Under the end of a robot's arm a nut housing and a bushing stick out. This part surrounds them and takes the knocks from tools and crates. It carries no working load.

Datum (mm): the arm's flat pad is z 0, down is negative; tool shaft at x 0.
- Pad: a slot shape of radius 62.5 between x -128 and 0.
- Housing at x 0: 80 across, down to z -28. From it a nut 48 across goes on to z -92, and turns.
- Bushing at x -90: 32 across, down to z -16; a 20 rod slides in it.
- Tapped holes M5 in the pad at (-2, ±56.5) and (-158, ±30), reached from below.
- A link on the shaft comes up to z -105.
- Dry hall; 400 a year.

Housing and bushing enter close bores that lie 90 mm apart, so the part is machined anyway. Milling it whole from 6061 plate needs no tooling.

It is 45 mm deep in three steps, with half widths of 62, 51 and 42 mm, and follows what it covers: wide on the pad, narrow round the nut. That leaves 60 mm to the link below. The lower two steps have 2 mm chamfers, so a knock from below meets no sharp edge there.

From above, an 80 mm bore 29 mm deep takes the housing, and a 32 mm bore 17 mm deep the bushing. Each has 1 mm to spare at its end. Below them the nut passes through 50 mm and the rod through 22.

The four screw heads are sunk to a 5 mm seat. At the front pair a 10 mm counterbore comes within half a millimetre of the edge, so it is opened out through the side.

CAD program (build123d, mm):

```python
"""Nose flange, drawn where it sits on the arm: the pad is at z 497 and the tool shaft at x 550."""

import math
from build123d import *

ARM_2 = 550
CLEAR = {3: 3.4, 4: 4.5, 5: 5.5, 6: 6.6, 8: 9, 10: 11}
LEAD_IN = 0.8
ROD_X = 460
ROD_D = 20
FLANGE_TOP, FLANGE_STEPS = 497, [(62, 422, 481), (51, ROD_X, 463), (42, ROD_X, 452)]  # it lies on the pad under the arm; radius, rear centre, underside
FLANGE_CHAMFER = 2
FLANGE_SCREWS = [(ARM_2 - 2, 56.5), (ARM_2 - 2, -56.5), (392, 30), (392, -30)]
NUT_D = 80
SPLINE_RING = 46
NOSE_DECK = 515
BUSH_D = 32
BUSH_L = 42
BUSH_FLANGE_T = 8
FLANGE_BORE, FLANGE_SEAT, FLANGE_NOTCH = 50, 5, 10


def rods(d, z0, z1, at=((0, 0),), mode=Mode.ADD, d1=None):
    """Upright cylinders, or cones from d at z0 to d1 at z1, on the part that is being built."""
    ends = (d / 2, (d1 or d) / 2)[:: 1 if z1 > z0 else -1]
    with Locations(*[(x, y, (z0 + z1) / 2) for x, y in at]):
        Cone(*ends, abs(z1 - z0), mode=mode) if d1 else Cylinder(d / 2, abs(z1 - z0), mode=mode)


def bores(d, z0, z1, at=((0, 0),), d1=None):
    rods(d, z0, z1, at, Mode.SUBTRACT, d1)


def block(x0, x1, y0, y1, z0, z1, mode=Mode.ADD):
    with Locations(((x0 + x1) / 2, (y0 + y1) / 2, (z0 + z1) / 2)):
        Box(abs(x1 - x0), abs(y1 - y0), abs(z1 - z0), mode=mode)


def oval(x0, x1, r, z):
    with BuildSketch(Plane.XY.offset(z)) as outline:
        with Locations(((x0 + x1) / 2, 0)):
            SlotCenterToCenter(x1 - x0, 2 * r)
    return outline.sketch


def seat(d, z0, z1, at=((0, 0),)):
    """A bore from its mouth at z0, with a lead-in."""
    bores(d, z0, z1, at)
    bores(d + 2 * LEAD_IN, z0, z0 + math.copysign(LEAD_IN, z1 - z0), at, d1=d)


NUT_BOTTOM, BUSH_BOTTOM = NOSE_DECK - SPLINE_RING, NOSE_DECK + BUSH_FLANGE_T - BUSH_L

with BuildPart() as flange:
    top = FLANGE_TOP
    for r, rear, under in FLANGE_STEPS:
        extrude(oval(rear, ARM_2, r, under), amount=top - under)
        if top < FLANGE_TOP:
            chamfer(flange.edges().group_by(Axis.Z)[0], FLANGE_CHAMFER)
        top = under
    seat(NUT_D, FLANGE_TOP, NUT_BOTTOM - 1, [(ARM_2, 0)])
    seat(FLANGE_BORE, top, NUT_BOTTOM, [(ARM_2, 0)])
    seat(BUSH_D, FLANGE_TOP, BUSH_BOTTOM - 1, [(ROD_X, 0)])
    bores(ROD_D + 2, top, FLANGE_TOP, [(ROD_X, 0)])
    bores(CLEAR[5], top, FLANGE_TOP, FLANGE_SCREWS)
    bores(FLANGE_NOTCH, FLANGE_STEPS[0][2], FLANGE_TOP - FLANGE_SEAT, FLANGE_SCREWS)
    for x, y in FLANGE_SCREWS[:2]:
        block(x - FLANGE_NOTCH / 2, x + FLANGE_NOTCH / 2, y, 1.2 * y, FLANGE_STEPS[0][2], FLANGE_TOP - FLANGE_SEAT, Mode.SUBTRACT)

result = flange.part
```
